A robot's hatch, 375 × 170 mm of 1.5 mm aluminium, is held down only at its front edge and by one latch near the rear, yet has to squeeze the soft foam gasket along both long sides evenly; two stiffeners per hatch, 600 a year, should keep it flat. Measured from the hatch's rear edge and down from its underside, a latch catch reaches to 13 mm, a cross beam below reaches to 25 mm with its top 13.5 mm down, a motor cable crosses under each side at 238 mm with its top also 13.5 mm down, and higher cables cross from 338 mm onward. The battery's handles come up to 6.5 mm below the hatch within 50 mm of the centre line, and the gasket starts at 79 mm from it.

Flatness here is a matter of stiffness, not strength. The bare sheet has 170 × 1.5³/12 = 48 mm⁴. An angle of the same 1.5 mm sheet, 14 mm wide and 12 mm deep, has about 470 mm⁴, so even one of them stiffens the hatch roughly tenfold.

I cut it from 5052-H32 and bend it once. The 14 mm flange gives room for spot welds to the hatch, and both are coated together.

The upright leg hangs 62 mm from the centre line, between the battery's handles and the gasket, and ends 1.5 mm above the cross beam and the motor cables. The rib is 306 mm long. It starts 19 mm from the rear edge, clear of the latch catch, and stops at 325 mm, before the higher cables cross. A plain angle also serves either side when turned end for end.

The part in OpenSCAD (millimetres):

```openscad
// Hatch rib.
//
// x runs forward from the middle of the rib's length, y = 0 is the leg's outer face and z = 0 the hatch's underside.
// RIB_ENDS are counted from a point 245 mm ahead of the hatch's rear edge.

$fn = 96;

SHEET = 1.5;
BEND_R = 2;
RIB_ENDS = [-226, 80];
RIB_W = 14;
RIB_H = 12;

// A quarter turn about the bend's centre, from angle a to angle b.
function bend(r, a, b) =
    let (c = -(BEND_R + SHEET), n = $fn / 4)
    [for (i = [0:n]) let (w = a + (b - a) * i / n) [c + r * cos(w), c + r * sin(w)]];

// The section of the bent sheet.
module strip() {
    polygon(concat(
        [[0, -RIB_H]],
        bend(BEND_R + SHEET, 0, 90),
        [[-RIB_W, 0], [-RIB_W, -SHEET]],
        bend(BEND_R, 90, 0),
        [[-SHEET, -RIB_H]]
    ));
}

module rib() {
    rotate([90, 0, 90])
        linear_extrude(height = RIB_ENDS[1] - RIB_ENDS[0], center = true)
            strip();
}

rib();
```
